The mouth of a reactor well needs a surround that guides the glass vessel in, closes the well, and seals the deck against spills. Heights are above the block's top face.

- Block: aluminium, -40 to 180 °C, well 57.4 mm. Four M3 threads at 34 mm radius.
- Vessel: glass, 57 mm outside, lifted in and out by hand. Its clamp hangs down to 17.2 mm.
- Deck: 1.2 mm sheet with its top at 7.0 mm and a 77 mm hole. It may lie 1 mm off to any side and 0.4 mm high or low, and must still be sealed.
- The deck must not be heated by the block.
- Solvents and acids will be spilled on it.
- Quantity: 800 a year.

Heat, solvents and insulation together point to PTFE, turned from filled tube. It grows about 0.3 mm more than the block at the screws' radius, so I don't clamp it. It floats 2 mm above the block on a sponge gasket, under the heads of four shoulder screws. Their holes are 4.8 mm for 4 mm shoulders, with counterbores that sink the heads by 1 mm.

A 75 mm spigot passes the deck's hole with 1 mm to spare all round. The 86 mm flange covers the edge. A groove under it leaves 2.8 mm for a 4 mm sponge cord, a 30 % squeeze that absorbs the deck's 0.4 mm.

The bore is 57.6 mm with a chamfer to lead the glass in. A groove 60.6 mm across holds a 2.5 mm sponge ring, squeezed to 1.8 mm against the vessel. The top ends at 16 mm, 1.2 mm under the clamp.

The part in OpenSCAD (millimetres):

```openscad
// Well ring. z = 0 is the top of the block.

$fn = 180;

DECK_Z = 178;
CORE_Z = 107;
BLOCK_H = 64;
RING_D = 86;
RING_H = 9;
RING_SPIGOT = 75;
RING_BORE = 57.6;
RING_SCREW_R = 34;
RING_GROOVE_R = 40;
RING_GROOVE_W = 4;
RING_GROOVE_DEPTH = 2;
RING_GAP = 0.8;
SHOULDER = [4, 12];
SHOULDER_HEAD = [7, 3];
RING_FOOT = 2;
RING_PLAY = 0.8;
WIPER_Z = 7.5;
WIPER_SEAT = [60.6, 3.4];
VESSEL_D = 57;
eps = 0.01;

RING_UNDER = DECK_Z - CORE_Z - BLOCK_H + RING_GAP;
RING_TOP = DECK_Z - CORE_Z - BLOCK_H + RING_H;
RING_OUT = [
    [RING_SPIGOT / 2 - 0.3, RING_FOOT],
    [RING_SPIGOT / 2, RING_FOOT + 0.3],
    [RING_SPIGOT / 2, RING_UNDER],
    [RING_D / 2, RING_UNDER],
    [RING_D / 2, RING_TOP - 0.8],
    [RING_D / 2 - 0.8, RING_TOP]
];
RING_IN = [
    [RING_BORE / 2 + 0.6, RING_TOP],
    [RING_BORE / 2, RING_TOP - 0.6],
    [RING_BORE / 2, RING_FOOT]
];
RING_HOLE = SHOULDER[0] + RING_PLAY;
RING_HEAD_BORE = SHOULDER_HEAD[0] + RING_PLAY;
RING_HEAD_DEPTH = RING_TOP - SHOULDER[1];

module profile() {
    difference() {
        polygon(concat(RING_OUT, RING_IN));
        translate([RING_GROOVE_R - RING_GROOVE_W / 2, RING_UNDER - eps])
            square([RING_GROOVE_W, RING_GROOVE_DEPTH + eps]);
        translate([VESSEL_D / 2, WIPER_Z])
            square([WIPER_SEAT[0] - VESSEL_D, WIPER_SEAT[1]], center = true);
    }
}

module screw_hole() {
    cylinder(d = RING_HOLE, h = RING_TOP + eps);
    translate([0, 0, RING_TOP - RING_HEAD_DEPTH])
        cylinder(d = RING_HEAD_BORE, h = RING_HEAD_DEPTH + eps);
}

module ring() {
    difference() {
        rotate_extrude() profile();
        for (a = [45 : 90 : 315])
            rotate([0, 0, a]) translate([RING_SCREW_R, 0, 0]) screw_hole();
    }
}

ring();
```
